- Closes the gland of a power cable: it squeezes a rubber seal until the seal grips the cable, and lets the cable out without a sharp edge.
- Cable: 4.95 mm across, passing through on the axis.
- Gland body: 13 mm outside, with an internal M11 × 0.5 thread that reaches 5 mm down from its open end (the datum).
- Seal: EPDM tube, 5 mm bore, 10 mm outside, 5 mm long. It lies in a 10 mm bore of the body. Its free face lies 5.3 mm below the datum and must be pressed 0.7 mm further.
- A second gland, 15 mm across, sits 19.5 mm away axis to axis. A spanner must still reach this one.
- Visible on the instrument, handled at installation, indoors. 300 a year.

Squeezing the seal by a set amount comes first. A plain nose, 9.8 mm across and 2 mm long, leads the thread and stops 6 mm below the body's end, which is 0.7 mm of squeeze. At that point 0.6 mm is still open under the head, so the rubber takes the force and the head does not bottom. But the rubber has no room to give way by 0.7 mm. The seal fills its 10 mm bore from the start, and rubber keeps its volume: about 37 mm³ would have to go into the cable and press it from 4.95 to about 3.7 mm, less what escapes round the nose. A seal cut to 4.5 mm would spare the cable, but this nose would press it by only 0.2 mm. So the body's designer is asked to open the bore round the seal to 10.4 mm; the nose suits that bore as it is. That gives the rubber about 26 mm³ more room, so the full 0.7 mm presses the cable only to about 4.6 mm, and the 0.6 mm under the head is left for taking up.

The bore is 5.2 mm, close round the cable, and flares toward the outlet to ease a bent cable. The flare opens by only 18° to the axis, though, and would end in a sharp corner on the end face, 6.2 mm across, where a cable bent further would rub. So that corner is rounded to a 1 mm radius, which widens the outlet to 7.6 mm at the end face. A relief groove behind the thread lets the tool run out.

The head matches the body's 13 mm. Six flats, 12 mm across and so 0.5 mm deep, are milled on it for a standard spanner, and it tapers to 10.6 mm over the last 5 mm. Flats 0.7 mm deep would be 11.6 mm across. No standard spanner is that wide, and a 12 mm one would sit loose and mark the chrome. Brass bar turns and threads cleanly, and chrome plating suits a part that is seen and handled.

The part in CadQuery (millimetres):

```python
"""Power gland nut, in its place on the body: z runs outward along the cable from the body's shoulder, and the body's open end (the datum) is at z = 12.5."""

import cadquery as cq

POWER_GLAND = dict(body=13, body_l=12.5, nut_l=9, cable=4.95, seal=10)
GLAND_WALL = 1
GLAND_GAP = 0.6
GLAND_FLAT = 0.5  # leaves 12 mm across, for a standard spanner
GLAND_CONE_L = 5
OUTLET_ROUND = 1  # a bent cable lies on it
GLAND_NUT_IN, GLAND_NOSE_L = 4, 2
RELIEF_W, RELIEF_DEPTH = 1, 0.4  # behind the fine threads

gland = POWER_GLAND
body = gland["body"]
bore = round(gland["cable"] + 0.24, 1)
thread = body - 2 * GLAND_WALL
start = gland["body_l"] - GLAND_NUT_IN
nose = start - GLAND_NOSE_L
head = gland["body_l"] + GLAND_GAP
end = gland["body_l"] + gland["nut_l"]

# diameters and heights
outside = [
    (gland["seal"] - 0.2, nose),
    (gland["seal"] - 0.2, start),
    (thread, start + 0.4),
    (thread, head),
    (body, head),
    (body, end - GLAND_CONE_L),
    (body - 2.4, end),
]
inside = [(bore, nose), (bore, end - 1.5), (bore + 1, end)]

nut = (
    cq.Workplane("XZ")
    .polyline([(d / 2, z) for d, z in outside + inside[::-1]])
    .close()
    .revolve(360, (0, 0, 0), (0, 1, 0))
    .faces(">Z")
    .edges(cq.selectors.RadiusNthSelector(0))
    .fillet(OUTLET_ROUND)
)

# The groove in which a fine thread runs out.
relief = (
    cq.Workplane("XY", origin=(0, 0, head - RELIEF_W))
    .circle(thread / 2 + 0.1)
    .circle(thread / 2 - RELIEF_DEPTH)
    .extrude(RELIEF_W)
)

spanner_flats = (
    cq.Workplane("XY", origin=(0, 0, head))
    .circle(body)
    .polygon(6, body - 2 * GLAND_FLAT, circumscribed=True)
    .extrude(gland["nut_l"])
)

result = nut.cut(relief).cut(spanner_flats)
```
